A robot joint's output link hangs on this bearing ring, which takes 200 N m of tilting moment in dusty workshops. From its rear face, 42 crossed rollers of 6 × 5.8 mm, with spacers, run on an 84.8 mm circle at 9.7 mm round an 84 mm inner ring, and a 95 mm shaft seal, 5 mm wide, has its lip at 17.1 mm, 1.4 mm from the seal's inner end; a thin gear's 94 mm h5 pilot enters the rear by 3 mm against a 1 mm O-ring, held by four M3 screws on a 100 mm circle that reach 4.5 mm in. The link centres on 110 mm h7 and clamps through twelve M4 bolts on a 102 mm circle, with each M3 midway between two bolts; the 3,000 made yearly must be filled with rollers after the rings are nested, be reopened at overhaul, and keep their preload however the bolts are tightened.

Preload must not depend on the bolts, so the ring is whole, not split. Rollers enter through a 9 mm radial hole at the groove. Set at 45°, a roller needs about 8 mm. A removable plug closes the hole, held by a pin in a blind hole from the rear.

The hole lies midway between two bolt holes, with about 6.5 mm of steel to either. The 4.5 mm bolt holes leave 1.95 mm to the groove's relief and 1.75 mm to the outside.

The ring is 100Cr6, forged, turned and drilled. Only the raceway is hardened, and it is ground with the plug pinned in, so rollers cross the joint without a step.

The rear recess is 3.75 mm deep: 3 mm for the pilot and 0.75 mm for the squeezed O-ring. The seal's seat is 5 mm deep, level with the front face, which makes the ring 20.7 mm high.

The model, in OpenSCAD:

```openscad
// Outer ring.

$fn = 96;

UNIT_D = 110;
OUTER_PCD = 102;
OUTER_HOLES = 12;
OUTER_HOLE_ANGLE = 180 / OUTER_HOLES;  // the loading hole, on +X, lies midway between two bolt holes
M4_CLEAR = 4.5;
M3 = 3;
M3_CORE = 2.5;
DRILL_POINT = 140;
EDGE = 0.3;  // edge break
LEAD = 0.5;  // lead-in
CORNER_R = 0.5;  // in the seats of hardened rings
CORD_ROOM = 0.75;
RIM_T = 3.3;
RIM_PILOT_D = 94;  // H5/h5 in the outer ring, 0 to 0.03 of play
RIM_PILOT_H = 3;
RIM_SCREWS = 4;
RIM_SCREW_PCD = 100;
RIM_SCREW_ANGLE = 30;
OUTER_W = 20.7;
OUTER_Z = RIM_T;
RACE_Z = 13;
ROLLER_PCD = 84.8;
ROLLER_D = 6;
RACE_DEPTH = ROLLER_D / sqrt(2);  // from the roller circle to the apex of either groove
RELIEF_W = 0.8;  // room for the wheel and for grease at each apex
RELIEF_DEPTH = 4.4;
OUTER_BORE = 85.6;
RECESS_DEPTH = RIM_PILOT_H + CORD_ROOM;
RIM_THREAD = 5.5;  // depths of the M3 holes in the outer ring
RIM_DRILL = 7;
SEAL_D = 95;  // H8 seat of an 84 x 95 x 5 shaft seal
SEAL_W = 5;
PLUG_D = 9;
PIN_AT = 51;
PIN_DRILL = 17.2;
PIN_SEAT = 3.99;  // ground through ring and plug together, and tight in both

eps = 0.01;
land = OUTER_BORE / 2;
seal_floor = OUTER_W - SEAL_W;

// Points of an arc about a centre, from one angle to another.
function arc(centre, r, from, to, steps = 8) =
    [for (i = [0:steps]) let (a = from + (to - from) * i / steps) centre + r * [cos(a), sin(a)]];

// Corners of a 90 degree groove with its relief, falling.
function raceway(height) =
    let (
        mouth = RACE_DEPTH - (land - ROLLER_PCD / 2),
        flank = ROLLER_PCD / 2 + RACE_DEPTH - RELIEF_W / 2,
        relief = ROLLER_PCD / 2 + RELIEF_DEPTH
    ) [
        [land, height + mouth],
        [flank, height + RELIEF_W / 2],
        [relief, height + RELIEF_W / 2],
        [relief, height - RELIEF_W / 2],
        [flank, height - RELIEF_W / 2],
        [land, height - mouth]
    ];

function point_length(d) = d / 2 / tan(DRILL_POINT / 2);

// Mouth of a hole with a 90 degree countersink, as deep as it is wide.
function countersink(d, size) = [[d / 2 + size + eps, -eps], [d / 2, size]];

// A drilled hole that runs up from z = 0 and ends in the drill's point.
module blind_hole(d, depth, mouth) {
    rotate_extrude()
        polygon(concat([[0, -eps]], mouth, [[d / 2, depth], [0, depth + point_length(d)]]));
}

// A flat-ended hole that runs up from z = 0.
module countersunk_hole(d, depth, size) {
    rotate_extrude()
        polygon(concat([[0, -eps]], countersink(d, size), [[d / 2, depth], [0, depth]]));
}

module ring_section() {
    polygon(concat(
        [
            [RIM_PILOT_D / 2, EDGE],
            [RIM_PILOT_D / 2 + EDGE, 0],
            [UNIT_D / 2 - EDGE, 0],
            [UNIT_D / 2, EDGE],
            [UNIT_D / 2, OUTER_W - LEAD],
            [UNIT_D / 2 - LEAD, OUTER_W],
            [SEAL_D / 2 + EDGE, OUTER_W],
            [SEAL_D / 2, OUTER_W - EDGE]
        ],
        arc([SEAL_D / 2 - CORNER_R, seal_floor + CORNER_R], CORNER_R, 0, -90),
        [[land, seal_floor]],
        raceway(RACE_Z - OUTER_Z),
        [[land, RECESS_DEPTH]],
        arc([RIM_PILOT_D / 2 - CORNER_R, RECESS_DEPTH - CORNER_R], CORNER_R, 90, 0)
    ));
}

difference() {
    rotate_extrude($fn = 240)
        ring_section();

    // bolt holes
    for (i = [0:OUTER_HOLES - 1])
        rotate([0, 0, OUTER_HOLE_ANGLE + i * 360 / OUTER_HOLES])
            translate([OUTER_PCD / 2, 0, OUTER_W])
                mirror([0, 0, 1])
                    countersunk_hole(M4_CLEAR, OUTER_W + 1, EDGE / 2);

    // threads for the rim screws
    for (i = [0:RIM_SCREWS - 1])
        rotate([0, 0, RIM_SCREW_ANGLE + i * 360 / RIM_SCREWS])
            translate([RIM_SCREW_PCD / 2, 0, 0])
                blind_hole(M3_CORE, RIM_DRILL,
                           [[M3 / 2, -eps], [M3 / 2, RIM_THREAD], [M3_CORE / 2, RIM_THREAD]]);

    // loading hole
    translate([UNIT_D / 2, 0, RACE_Z - OUTER_Z])
        rotate([0, -90, 0])
            countersunk_hole(PLUG_D, UNIT_D / 2, LEAD);

    // hole for the plug's pin, blind so that the front face stays whole
    translate([PIN_AT, 0, 0])
        blind_hole(PIN_SEAT, PIN_DRILL, countersink(PIN_SEAT, EDGE));
}
```
